- This is the moving part of a small relief valve on a vacuum vessel. It must start to open at about 15 kPa above atmosphere, lift up to 4 mm, and close again by itself, vacuum-tight.
- Datum: the seat's outer face; outward is positive.
- Seat: 14 mm bore, its mouth opened by a 2.3 mm chamfer at 45°.
- Guide bush: 4 mm bore, from +8 to +21 mm. Its inner end stops the lift.
- Spring: 9 mm outside, 7.8 mm inside, bearing on the cap at +17 mm. It gives 3 N at 13 mm length.
- Cap: 32 mm inside; gas must get past to its vents. Its outer face is at +21 mm.
- A hand knob, tapped M3 and 6 mm long, goes on outside the cap.
- 300 a year.

Sealing, guiding and stopping all have to share one axis, so I turn the whole poppet from 304 bar.

A 2.5 mm O-ring sits in a groove of 11.4 mm root diameter and meets the seat's chamfer on a circle of about 15.7 mm. That is 193 mm², so 3 N holds to 15.5 kPa. Under vacuum the atmosphere adds some 20 N; the 23 mm disc can then land on the seat's face, which limits the squeeze.

The disc is 4 mm thick. Its back carries the spring at +4 mm and meets the bush after 4 mm of lift. It leaves 4.5 mm all round for the gas.

Below the O-ring, a 13.4 mm nose keeps the ring in its groove and steers the poppet back into the 14 mm bore. The 3.9 mm stem slides in the bush and ends in a shoulder at +22 mm, 1 mm outside the cap, with a 6 mm end for the knob beyond: a 1.6 mm undercut, then 4.4 mm of M3 thread.

CAD program (OpenSCAD, mm):

```openscad
// Poppet.

$fn = 96;

POPPET_RING = [11.4, 2.5];
RELIEF_L = 34;
SEAT_H = 13;
POPPET_D = 23;
POPPET_T = 4;
POPPET_STEM = 4;
POPPET_NOSE = 13.4;
LIFT = 4;
KNOB_H = 6;
KNOB_Z = RELIEF_L - SEAT_H + 1;
KNOB_D = 3;
KNOB_GROOVE = [2.3, 1.6];
BEVEL = 0.8;

// Revolves a half section of [diameter, z] points.
module turned(points) {
    rotate_extrude()
        polygon([for (p = points) [p[0] / 2, p[1]]]);
}

turned([
    // nose, with the ring's groove behind it
    [0, -LIFT],
    [POPPET_NOSE - 2 * BEVEL, -LIFT],
    [POPPET_NOSE, -LIFT + BEVEL],
    [POPPET_NOSE, -POPPET_RING[1]],
    [POPPET_RING[0], -POPPET_RING[1]],
    [POPPET_RING[0], 0],
    // plate
    [POPPET_D, 0],
    [POPPET_D, POPPET_T],
    // stem
    [POPPET_STEM - 0.1, POPPET_T],
    [POPPET_STEM - 0.1, KNOB_Z],
    // groove and end for the knob
    [KNOB_GROOVE[0], KNOB_Z],
    [KNOB_GROOVE[0], KNOB_Z + KNOB_GROOVE[1]],
    [KNOB_D, KNOB_Z + KNOB_GROOVE[1]],
    [KNOB_D, KNOB_Z + KNOB_H],
    [0, KNOB_Z + KNOB_H]
]);
```
